- Job: carries the clamping force of one screw through the rim of a honeycomb sandwich plate, so that the core isn't crushed.
- Plate: 20 mm thick, with skins of 1 mm. The core between them is 18 mm high and has a 12.1 mm hole for this part, which is potted in with resin.
- Screw: M5 with a 10 mm washer, square to the plate, tightened to about 4.5 kN.
- The wall that the screw enters may stand up to 0.8 mm off its nominal place in any direction. The skins' holes already allow for that.
- The part must not creep out of its resin when the plate is shaken at launch.
- Environment: vacuum, temperature cycles.
- Number: 108 a year, 18 in each satellite.

The screw has to move 0.8 mm to any side, so the bore is 5 + 2 x 0.8 = 6.6 mm. The length is the core's 18 mm, so both skins rest on metal.

Outside, the spool is 12 mm across, which leaves 0.05 mm all round for resin. Between two 3 mm flanges it is turned down to 9 mm. The resin fills this waist and locks the spool in lengthwise, so it doesn't depend on adhesion alone.

The waist is also the weakest section: π/4 x (9² - 6.6²) = 29 mm². At 4.5 kN it sees 153 MPa with the screw in the middle. A screw that stands 0.8 mm off also bends it: the section modulus is π/32 x (9⁴ - 6.6⁴)/9 = 50.9 mm³, so 4500 x 0.8 / 50.9 = 71 MPa comes on top. That makes 224 MPa on the screw's side, where 6061-T6 yields at about 276. A deeper waist would eat into that reserve.

It is turned from bar, parted off and faced to length. Chamfers of 0.3 mm on the outer edges help it into the core.

CAD program (build123d, mm):

```python
"""Rim spool."""

from build123d import *

CLEAR = {2: 2.4, 3: 3.4, 4: 4.5, 5: 5.5, 6: 6.6}
WALL_T = 20
SKIN_T = 1
SPOOL_D = 12
SPOOL_WAIST = 9
SPOOL_FLANGE = 3
RIM_HOLE = CLEAR[6]


def section(*points):
    """Half a turned section as (radius, z); a third figure chamfers that corner."""
    corners = []
    for k, (r, z, *lead) in enumerate(points):
        here = Vector(r, z)
        ways = [(Vector(points[i % len(points)][:2]) - here).normalized() for i in (k - 1, k + 1)]
        corners += [here + way * lead[0] for way in ways] if lead else [here]
    with BuildSketch(Plane.XZ) as half:
        with BuildLine():
            Polyline(*corners, close=True)
        make_face()
    return half.sketch


def turned(*points):
    with BuildPart() as piece:
        revolve(section(*points), Axis.Z)
    return piece.part


bore = RIM_HOLE
d = SPOOL_D

length, r, waist = WALL_T - 2 * SKIN_T, d / 2, (d - SPOOL_D + SPOOL_WAIST) / 2

result = turned((bore / 2, 0), (r, 0, 0.3), (r, -SPOOL_FLANGE), (waist, -SPOOL_FLANGE), (waist, SPOOL_FLANGE - length),
              (r, SPOOL_FLANGE - length), (r, -length, 0.3), (bore / 2, -length))
```
